Turning a screw on a truck pump's relief valve moves this part, which loads the valve's spring. Take the spring's rear end at the normal setting as zero, with rearward positive. The bore is 26 mm up to a step at 9.5, with a lead-in over its last 1.5, and 28.4 behind it up to the cap's end at 16. The part must be able to move 3 forward and 1.75 rearward, and no further. The spring is 25 outside and 15 inside, and pushes with up to 1,820 N. The poppet's spigot ends at -30.25 and, at the normal setting, must be stopped after 4.5 of lift. An M12 screw presses from behind. Low-pressure oil fills the spring's room and must not leak out past a 22 x 2.5 O-ring. 3,000 are made every year.

The part only slides when someone sets the valve, so free-cutting steel, turned in one piece, will do.

Its 25.9 body runs in the 26 bore. The O-ring's groove, 22 at its root, starts 2 behind the spring's seat, so the ring stays within the plain bore even when the guide is fully out.

A 28.2 flange at the rear makes both end stops. Its front face is at 12.5, which is 3 from the step, and its back is at 14.25, which is 1.75 from the cap. The fitter therefore can't set the valve outside its range, however far the screw is turned.

The forward spigot is 14.4 across, to hold the spring straight, and 25.75 long. It ends 4.5 from the poppet's spigot and so limits the lift. Its end is chamfered to enter the spring.

CAD program (FreeCAD, mm):

```python
"""Spring guide. Z = 0 is the spring's seat."""

import FreeCAD as App
import Part
from FreeCAD import Vector

CORD_W = 3.3
CORD_DEPTH = 2
RELIEF_L = 68
SPRING_BORE = 26
PLUG_THREAD = 11
GUIDE_D = 25.9
SPIGOT_D = 14.4
LIFT = 4.5
COLLAR_Z = -19
COLLAR_T = 5
RELIEF_SPRING = {"wire": 5, "outer": 25, "active_coils": 7, "free_length": 67.5, "fitted_length": 56}
SETTING = (3, 1.75)
GUIDE_GROOVE = 2
GUIDE_FLANGE = 28.2
STEP_Z = 51.5
GUIDE_Z = COLLAR_Z + COLLAR_T + RELIEF_SPRING["fitted_length"]
GUIDE_FLANGE_Z, GUIDE_L = STEP_Z + SETTING[0] - GUIDE_Z, RELIEF_L - PLUG_THREAD + 1 - SETTING[1] - GUIDE_Z
SPIGOT_L = (RELIEF_SPRING["fitted_length"] - LIFT) / 2


def rod(d, start, end):
    return Part.makeCylinder(d / 2, end - start, Vector(0, 0, start))


def groove(root_d, start, width):
    return rod(2 * root_d, start, start + width).cut(rod(root_d, start, start + width))


def rims(part, *circles):
    """The round edges of a turned piece that lie at (diameter, z)."""
    return [e for e in part.Edges if isinstance(e.Curve, Part.Circle)
            and any(abs(2 * e.Curve.Radius - d) + abs(e.Curve.Center.z - z) < 1e-3 for d, z in circles)]


guide = rod(GUIDE_D, 0, GUIDE_L)
guide = guide.fuse(rod(GUIDE_FLANGE, GUIDE_FLANGE_Z, GUIDE_L)).removeSplitter()
guide = guide.fuse(rod(SPIGOT_D, -SPIGOT_L, 0)).removeSplitter()
guide = guide.makeChamfer(1, rims(guide, (SPIGOT_D, -SPIGOT_L)))
guide = guide.cut(groove(SPRING_BORE - 2 * CORD_DEPTH, GUIDE_GROOVE, CORD_W))

result = guide
Part.show(result)
```
